- Closes the ball of a robot's thumb over its actuator. Visitors see and touch it, and a gripped book may press on it with 30 N.
- Datum: x = 0 at the thumb's knuckle, x forward along the actuator; z = 0 lies 3 mm under the actuator.
- Actuator: a barrel 10 mm wide from x −38.5 to −11.5, up to z 12. Over it lies a motor 12 mm across, its axis at z 17, from x −38.5 to −17.5.
- The thumb's base ends in a flat at z 5, about 42 × 16 mm. A 2.2 mm tapping screw comes up through it at x −41.3 and reaches z 10.8. On one side a beam of the base rises past the flat to z 15, from x −44 to −9.5, its face 8.3 mm from the cover's middle; left and right hands have it on opposite sides.
- From x −12.5 forward, the knuckle and the actuator's rod need free room up to z 11.5. At x −9.5 the knuckle's root flares out to z 13.
- 100 a year, the same for left and right hands.

A small, rounded shell that follows a motor inside and a thumb outside has no simple parting line, and 100 a year don't pay for a mould. So it is sintered in PA12 and tumbled smooth for the touch.

The inside copies the actuator with 0.2 mm of play a side. The cover can't twist on it, so one screw is enough. It comes up from the base into a 1.8 mm hole and grips nearly 6 mm of nylon; no screw shows on the cover.

Outside, the hull is 16 mm wide and rises to z 25.5. That leaves about 1.7 mm of wall beside the motor and 2.3 mm over it. The motor's case backs the wall when a book presses on it.

The front is cut away up to z 11.8 from x −12.8, so rod and knuckle move freely. Above that cut the cover ends at x −9.8, 0.3 mm short of the flare of the knuckle's root. Sintered parts stray by 0.2 mm or more, and an end at x −9.5 would leave no gap at all. The hull is symmetrical, which lets one piece serve both hands.

CAD program (CadQuery, mm):

```python
"""Thumb cover."""

import math
import cadquery as cq

SEAM = 0.3
FINGER_ROOT = -9.5
LUG_W = 8
FINGER_SLOT = LUG_W + 0.6
ACTUATOR = ((-38.5, -11.5), 10, (3, 12))  # the screw's barrel: x, width, z
ACTUATOR_MOTOR, MOTOR_D, MOTOR_Z = (-38.5, -17.5), 12, 17  # motor and gears lie folded over the barrel
ACTUATOR_SCREW = -41.3
ROD_Z = 7.5
THUMB_BALL = ((-52, -0.5, -52, 8, -3, 3, 2.5), (-49.5, -0.5, -49.5, 14, -5.6, 5.6, 2.8), (-45.5, -0.5, -45.5, 20.5, -7.3, 7.3, 3.3), (-39, -0.5, -39, 25.5, -8, 8, 3.5),
              (-18, -0.5, -18, 25.5, -8, 8, 3.5), (-13, -0.5, -13, 22.5, -7.8, 7.8, 3.5), (FINGER_ROOT, -0.5, FINGER_ROOT, 16, -7.2, 7.2, 3.5))  # along its actuator


def block(x, y, z):
    """A box; x and z are each (from, to), y is a size about zero."""
    return (
        cq.Workplane("XY", origin=(x[0], 0, z[0]))
        .box(x[1] - x[0], y, z[1] - z[0], centered=(False, True, False))
    )


def faired(rows, count, lead):
    """Rows at even steps on curves that pass through the given ones without overshoot; the first lead columns set the pace."""
    steps = [math.dist(a[:lead], b[:lead]) ** 0.7 for a, b in zip(rows, rows[1:])]
    rates = [[(v - u) / h for u, v in zip(a, b)] for a, b, h in zip(rows, rows[1:], steps)]
    inner = [[2 * p * q / (p + q) if p * q > 0 else 0 for p, q in zip(a, b)] for a, b in zip(rates, rates[1:])]
    slopes, marks, out = [rates[0], *inner, rates[-1]], [0], []
    for h in steps:
        marks.append(marks[-1] + h)
    for s in (i * marks[-1] / (count - 1) for i in range(count)):
        k = min(sum(m <= s for m in marks), len(steps)) - 1
        t, h = (s - marks[k]) / steps[k], steps[k]
        out.append([(1 - t) ** 2 * ((1 + 2 * t) * a + t * h * p) + t * t * ((3 - 2 * t) * b + (t - 1) * h * q)
                    for a, b, p, q in zip(rows[k], rows[k + 1], slopes[k], slopes[k + 1])])
    return out


def oval(turn, n):
    """A point of the unit superellipse: n is 2 for a circle, 4 for nearly a square."""
    c, s = math.cos(turn), math.sin(turn)
    size = (abs(c) ** n + abs(s) ** n) ** (1 / n)
    return c / size, s / size


def limb(rows):
    """A smooth body through rows (x and z of the rear line, x and z of the front line, y from, y to, fullness)."""
    wires = []
    for x0, z0, x1, z1, y0, y1, n in faired(rows, 36, 4):
        points = [
            cq.Vector(
                (x0 + x1) / 2 - c * (x1 - x0) / 2,
                (y0 + y1) / 2 + s * (y1 - y0) / 2,
                (z0 + z1) / 2 - c * (z1 - z0) / 2,
            )
            for c, s in (oval(k * math.pi / 11, n) for k in range(22))
        ]
        edge = cq.Edge.makeSpline(points, periodic=True, parameters=list(range(len(points) + 1)))
        wires.append(cq.Wire.assembleEdges([edge]))
    return cq.Workplane(obj=cq.Solid.makeLoft(wires))


PILOT = {2.2: 1.8, 2.9: 2.3, 4.2: 3.3}  # holes for thread-forming screws


def thumb_hull(z):
    """The ball of the thumb between two heights, hollowed for its actuator."""
    barrel = block((ACTUATOR[0][0] - 0.3, ACTUATOR[0][1] + 0.3), ACTUATOR[1] + 0.4, (ACTUATOR[2][0], ACTUATOR[2][1] + 0.2))
    return limb(THUMB_BALL).intersect(block((-60, 60), 20, z)).cut(barrel)


along = (ACTUATOR_MOTOR[0] - 0.3, ACTUATOR_MOTOR[1] + 0.3)
motor_r = (MOTOR_D + 0.4) / 2
motor_room = (
    cq.Workplane("YZ", origin=(along[0], 0, 0))
    .moveTo(-motor_r, 0)
    .lineTo(motor_r, 0)
    .lineTo(motor_r, MOTOR_Z)
    .threePointArc((0, MOTOR_Z + motor_r), (-motor_r, MOTOR_Z))
    .close()
    .extrude(along[1] - along[0])
)
pilot = cq.Workplane("XY", origin=(ACTUATOR_SCREW, 0, 0)).circle(PILOT[2.2] / 2).extrude(12)

cover = (
    thumb_hull((ACTUATOR[2][0] + 2, 30))
    .cut(motor_room)
    .cut(block((FINGER_ROOT - 3 - SEAM, 0), 20, (0, ROD_Z + FINGER_SLOT / 2)))  # room for rod and knuckle lug
    .cut(block((FINGER_ROOT - SEAM, 0), 20, (0, 30)))  # gap to the flare of the knuckle's root
    .cut(pilot)
)

result = cover
```
